- Side frame of the left track unit on a 400 g robot. It carries drive motor, idler and outer bearing plate.
- Datum: x outward from the robot's midplane, y rearward, z up from the axles.
- Chassis wall at x 17.5: 1.6 mm pilots at y -17 and 14, z -4.5; 3.1 mm locating holes at y -12 and 32, z 6.5.
- Gear motor 12 × 10 × 24 at y -35.7, output face x 32. Its cap, 19 across, fills x 4.4 to 8, with screws at z ±7.4. Leads leave rearward at x 12.
- A sprocket turns round the motor: bore 18.5, hub from x 33.9.
- Idler pin 3 × 28 at y 35.7, from x 18.5; idler starts at x 27.
- Bearing plate: 5.1 mm sockets at y ±8, z 0, seated at x 44.2.
- Belt lugs' tips: z -9.8 below, out to x 45.5.
- A cover leaves 12.7 round the axles.
- Loads: 52 N from the floor, 55 mN·m from the motor.
- 100,000 a year.

Every neighbour sits along the axle direction, so I mould the frame in ABS and draw it that way. The base is a 2 mm plate, 12.6 in radius round both axles, with two pegs and two screw holes for the chassis.

At the front, a 21.6 mm barrel runs into a sleeve with 1 mm walls. Its rectangular pocket takes the motor's torque, and its end wall stops 0.4 mm short of the sprocket's hub. A notch lets the leads out.

At the rear, a boss ends 0.25 mm from the idler. The pin's hole is blind, so the pin cannot slide inward.

Two stays, 5 mm at their ends, reach out to the bearing plate. They are cored from the chassis side to avoid thick plastic, and each has a 1 mm web down to a skid. The skid hangs 0.5 to 0.8 mm above the belt's lugs: clear in normal running, but it backs the belt when a sill pushes it up.

The part in FreeCAD (millimetres):

```python
"""Left frame. Side plate with the motor's barrel and sleeve, the idler's boss, a skid and two stays for the axle plate; drawn along the axles."""

import FreeCAD as App
import Part
from FreeCAD import Vector
from math import pi, radians, sqrt, tan

WALL = 2  # shells
RIB_DRAFT = 0.75
SEAM = 0.1  # between mouldings that meet
PILOT_D = 1.6
CLEAR_D = 2.3
BOSS_D = 4.4
TOWER_D = 7
POD_X = 34.5
TEETH, CLEATS = 12, 33
WHEEL_R = 12
BELT_T = 2
LUG_H = 2.2
LUG_END = 11
PITCH_R = WHEEL_R + BELT_T / 2
PITCH = 2 * pi * PITCH_R / TEETH
AXLE_Y = (CLEATS - TEETH) * PITCH / 4
DRUM_HALF = 7.5
SHAFT_D = 3
PIN_L = 28
PIN_END = 12
END_PLAY = 0.25
STAY_Y = 8
STAY_D = 5
STAY_END = 9.7
SPIGOT = 0.8
POD_HALF = 17
BAY_HALF = POD_X - POD_HALF
PLATE_R, PLATE_X = 12.6, BAY_HALF + WALL
BARREL_R = 10.8
BARREL_END = 4.4
CAP_R = 9.5
CAP_SCREW_Z = 7.4
MOTOR_W = 12
MOTOR_H = 10
MOTOR_L = 24
MOTOR_BACK = 8
MOTOR_FACE = MOTOR_BACK + MOTOR_L
SLEEVE_T, SLEEVE_END = 1.1, MOTOR_FACE + 1.5
LEAD_X, LEAD_Z, LEAD_W = 12, 1, 2.4  # the motor lead's notches
FRAME_SCREW_Y, FRAME_SCREW_Z, PEG_Y, PEG_Z, PEG_D, PEG_L = (-17, 14), -4.5, (-12, 32), 6.5, 3, 1.5
SKID_HALF, SKID_Z = 20, LUG_H + 0.5 - WHEEL_R
X, Y, Z = Vector(1, 0, 0), Vector(0, 1, 0), Vector(0, 0, 1)
SIDES = (1, -1)


def lean(length, angle=RIB_DRAFT):
    """What a draft takes off over a length."""
    return length * tan(radians(angle))


def peg(at, way, d, length, draft=RIB_DRAFT):
    """A round peg of diameter d at its start, which narrows along its way by the draft."""
    if draft:
        return Part.makeCone(d / 2, d / 2 - lean(length, draft), length, at, way)
    return Part.makeCylinder(d / 2, length, at, way)


def polygon(points):
    """A closed wire through the points."""
    return Part.makePolygon(points + points[:1])


def rectangle(at, width, thick):
    """A rectangle across the axles, its width along Y."""
    corners = ((1, 1), (-1, 1), (-1, -1), (1, -1))
    return polygon([at + Vector(0, j * width / 2, k * thick / 2) for j, k in corners])


def rounded_rectangle(at, width, thick, r):
    """A rectangle across the axles with corners of radius r."""
    arcs = []
    for a, b in ((Y, Z), (Z, -Y), (-Y, -Z), (-Z, Y)):
        d = a + b
        c = at + Vector(0, d.y * (width / 2 - r), d.z * (thick / 2 - r))
        arcs.append(Part.Arc(c + a * r, c + d * (r / sqrt(2)), c + b * r))
    edges = []
    for arc, following in zip(arcs, arcs[1:] + arcs[:1]):
        edges += [arc.toShape(), Part.LineSegment(arc.EndPoint, following.StartPoint).toShape()]
    return Part.Wire(edges)


def rib(at, way, width, thick, height, draft=RIB_DRAFT):
    """A rib of that section at its start, which thickens toward its root, a height along its way."""
    grow = 2 * lean(height, draft)
    return Part.makeLoft([rectangle(at, width, thick), rectangle(at + way * height, width + grow, thick + grow)], True, True)


def stay_cores(s):
    """The cores of the stays, from the inner side of the frame on that side"""
    return [peg(Vector(s * BAY_HALF, k * STAY_Y, 0), X * s, STAY_D - 2, POD_X + STAY_END - BAY_HALF - 9) for k in SIDES]


front, rear, sleeve, stay_end = Vector(0, -AXLE_Y, 0), Vector(0, AXLE_Y, 0), SLEEVE_END - PLATE_X, POD_X + STAY_END
boss_end, pin_start = POD_X - DRUM_HALF - END_PLAY, POD_X + PIN_END - PIN_L

a, b = front + X * BAY_HALF, rear + X * BAY_HALF
slot = Part.Wire([
    Part.LineSegment(a - Z * PLATE_R, b - Z * PLATE_R).toShape(),
    Part.Arc(b - Z * PLATE_R, b + Y * PLATE_R, b + Z * PLATE_R).toShape(),
    Part.LineSegment(b + Z * PLATE_R, a + Z * PLATE_R).toShape(),
    Part.Arc(a + Z * PLATE_R, a - Y * PLATE_R, a - Z * PLATE_R).toShape(),
])
part = Part.Face(slot).extrude(X * WALL)
part = part.fuse(peg(front + X * BAY_HALF, -X, 2 * BARREL_R, BAY_HALF - BARREL_END)).removeSplitter()
part = part.makeFillet(1, [
    e for e in part.Edges
    if isinstance(e.Curve, Part.Circle) and abs(e.CenterOfMass.x - BAY_HALF) < SEAM and e.Curve.Radius < PLATE_R - 1
])
part = part.cut([
    peg(front + X * BARREL_END, X, 2 * (CAP_R + SEAM), MOTOR_BACK - BARREL_END),
    peg(front + X * MOTOR_BACK, X, 2 * (CAP_R - 0.4), BAY_HALF - MOTOR_BACK),
])

for s in SIDES:  # bosses for the cap
    at = front + Vector(MOTOR_BACK, 0, s * CAP_SCREW_Z)
    part = part.fuse([
        peg(at, X, BOSS_D, BAY_HALF - MOTOR_BACK, -RIB_DRAFT),
        rib(at + Z * (s * 1.2), X, BOSS_D - 0.6, 2, BAY_HALF - MOTOR_BACK),
    ]).removeSplitter()
    part = part.cut(peg(at, X, PILOT_D, 9))

# motor sleeve
width, height, grow = MOTOR_W + 2 * SLEEVE_T, MOTOR_H + 2 * SLEEVE_T, lean(sleeve)
part = part.fuse(Part.makeLoft([
    rounded_rectangle(front + X * SLEEVE_END, width, height, SLEEVE_T),
    rounded_rectangle(front + X * PLATE_X, width + 2 * grow, height + 2 * grow, SLEEVE_T + grow),
], True, True)).removeSplitter()
part = part.cut([
    rib(front + X * MOTOR_FACE, -X, MOTOR_W + 2 * SEAM, MOTOR_H + 2 * SEAM, MOTOR_FACE - BAY_HALF),
    peg(front + X * MOTOR_FACE, X, 4 + 2 * SEAM, 2, 0),
])
part = part.cut(rib(front + Vector(LEAD_X + LEAD_W / 2, CAP_R + 0.5, LEAD_Z), -X, 3, LEAD_W, LEAD_X - BARREL_END + LEAD_W, 2))

# idler boss; the pin slips in, and the axle plate shuts it in
part = part.fuse(peg(rear + X * PLATE_X, X, TOWER_D, boss_end - PLATE_X)).removeSplitter()
part = part.cut([
    peg(rear + X * pin_start, X, SHAFT_D + SEAM, boss_end - pin_start, 0),
    peg(rear + X * boss_end, -X, SHAFT_D + 0.7, 0.5, 45),
])

# skid over the lower run
half = [(SKID_HALF - 3, SKID_Z), (SKID_HALF + 1, SKID_Z + 1.2), (SKID_HALF + 0.5, SKID_Z + 2.9), (SKID_HALF - 3.3, SKID_Z + 1.8)]
root = [Vector(PLATE_X, y, z) for y, z in half + [(-y, z) for y, z in half[::-1]]]
length = POD_X + LUG_END - PLATE_X
tip = []
for a, b, c in zip(root[-1:] + root[:-1], root, root[1:] + root[:1]):
    u, v = (b - a).normalize(), (c - b).normalize()
    tip.append(b + X * length + X.cross(u + v) * (lean(length) / (1 + u.dot(v))))
part = part.fuse(Part.makeLoft([polygon(root), polygon(tip)], True, True)).removeSplitter()

for s in SIDES:  # stays, each with a web down to the skid
    at = Vector(stay_end, s * STAY_Y, 0)
    part = part.fuse([
        peg(at, -X, STAY_D, stay_end - PLATE_X, -RIB_DRAFT),
        rib(Vector(stay_end - 2 * SPIGOT, s * STAY_Y, (SKID_Z - 0.6) / 2), -X, 1, -SKID_Z - 2.6, stay_end - 2 * SPIGOT - PLATE_X),
    ]).removeSplitter()
    part = part.cut(peg(at, -X, PILOT_D, 7.6))

part = part.fuse([peg(Vector(BAY_HALF, y, PEG_Z), -X, PEG_D, PEG_L, 5) for y in PEG_Y]).removeSplitter()
part = part.cut(stay_cores(1) + [peg(Vector(BAY_HALF, y, FRAME_SCREW_Z), X, CLEAR_D, WALL, 0) for y in FRAME_SCREW_Y])

result = part.removeSplitter()
Part.show(result)
```
